When a small flooded thruster runs astern, its propeller tries to pull the shaft out aft with up to 50 N at 3,500 rpm, and this piece holds it by running against a plain bush's flange. With that flange's face as datum, the flange is 12 mm across, the shaft is 5.95 mm in diameter and ends 8 mm beyond it, and a flat 0.5 mm deep lies on the shaft from 0.5 to 6.5 mm; the room around is 19.4 mm across, and a key can reach in from the side 3 mm from the datum. It runs in silty, brackish water, must come off for service, and 300 are made a year.

The collar has to bear on the bush, stay on the shaft and come off again. It is turned from 316, which suits the brackish water, with a 6 mm reamed bore.

An outside of 14 mm covers the whole 12 mm flange. The contact ring is at most 84 mm², and 50 N on it gives under 1 MPa, which a water-lubricated bush carries easily. That diameter also leaves a 4 mm wall, enough for eight turns of an M3 set screw.

The screw enters from the side, at the middle of the 6 mm length, and bears on the shaft's flat. The flat keeps the collar from turning and its ends stop it sliding off, so the thrust does not hang on friction alone. Set 0.1 mm off the flange, the collar leaves the shaft free to run. Both outer rims are chamfered by 0.4 mm.

CAD program (CadQuery, mm):

```python
"""Shaft collar. Takes the reverse thrust on the forward bush.
z = 0 is the end away from the bush; the flange's face, the brief's datum, lies at z = 6.1"""

import cadquery as cq

shaft_d = 6
collar_d, collar_long = 14, 6

r, bore = collar_d / 2, shaft_d / 2

# Half the section of a round piece, as (radius, z).
half_section = [
    (bore, 0),
    (r - 0.4, 0),
    (r, 0.4),
    (r, collar_long - 0.4),
    (r - 0.4, collar_long),
    (bore, collar_long),
]
collar = cq.Workplane("XZ").polyline(half_section).close().revolve(360, (0, 0, 0), (0, 1, 0))

drill = cq.Workplane("YZ").center(0, collar_long / 2).circle(3 / 2).extrude(collar_d)

result = collar.cut(drill)
```
